A mobile lifting arm stands on four of these while it works, so 600 are needed a year. Each slides in a rail with a 42 mm square bore and carries a levelling foot. Measured from the foot's axis, the rail's open end is 25 mm outward when the leg is pushed in, and the leg must pull out 170 mm and then stop. The foot's M16 stem screws up from below through a boss under the leg and may rise into it. The rail's underside is cut open from its end to 20 mm behind the foot's axis, so that the 32 mm boss runs in with the leg. An M8 clamping stud enters through the rail's side wall, in line with the foot when the leg is in, and should also limit the travel. The foot carries up to 6 kN. Paint, dust and damp concrete are normal.

Pulled out, the foot stands 145 mm beyond the rail's mouth, so 6 kN bends the leg with 870 N m. Solid 40 mm square S355 bar has a section modulus of about 10,400 mm³ and sees some 84 MPa there, well under yield.

The bar is sawn to 390 mm. Its nose ends flush with the rail when the leg is in, and 220 mm stays inside when it is out, which holds the prying force at the mouth to about 10 kN.

One side has a milled groove 10 mm wide, 4 mm deep and 178 mm long: the 170 mm travel plus the 8 mm stud. The stud clamps on the groove's floor, and the groove's ends are the stops, so no separate stop is needed. An 18 mm hole at the foot's axis clears the M16 stem.

CAD program (CadQuery, mm):

```python
"""Leg. Its foot stands under the origin and it pulls out toward +x. The knob's stud clamps it in the groove, whose ends are its stops."""

import cadquery as cq

M8, M16 = 8, 16
CLEAR = {M8: 9, M16: 18}  # clearance holes: ISO 273 medium, except M16, where that is 17.5
RAIL_W = 50
FOOT_X = 370
FRAME_SIDE = FOOT_X + RAIL_W / 2
LEG_W, LEG_R, LEG_L, LEG_TRAVEL = 40, 4, 390, 170  # the feet are on legs that pull out of the front and rear rails for work
LEG_GROOVE_W = 10
LEG_GROOVE_DEPTH = 4
LEG_NOSE, LEG_GROOVE_L = FRAME_SIDE - FOOT_X, LEG_TRAVEL + M8

leg = (
    cq.Workplane("YZ", origin=(LEG_NOSE, 0, 0))
    .rect(LEG_W, LEG_W)
    .extrude(-LEG_L)
    .edges("|X")
    .fillet(LEG_R)
    .copyWorkplane(cq.Workplane("XY", origin=(0, 0, LEG_W / 2)))
    .hole(CLEAR[M16])
    .copyWorkplane(cq.Workplane("XZ", origin=(-LEG_TRAVEL / 2, -LEG_W / 2, 0)))
    .slot2D(LEG_GROOVE_L, LEG_GROOVE_W)
    .cutBlind(-LEG_GROOVE_DEPTH)
)

result = leg
```
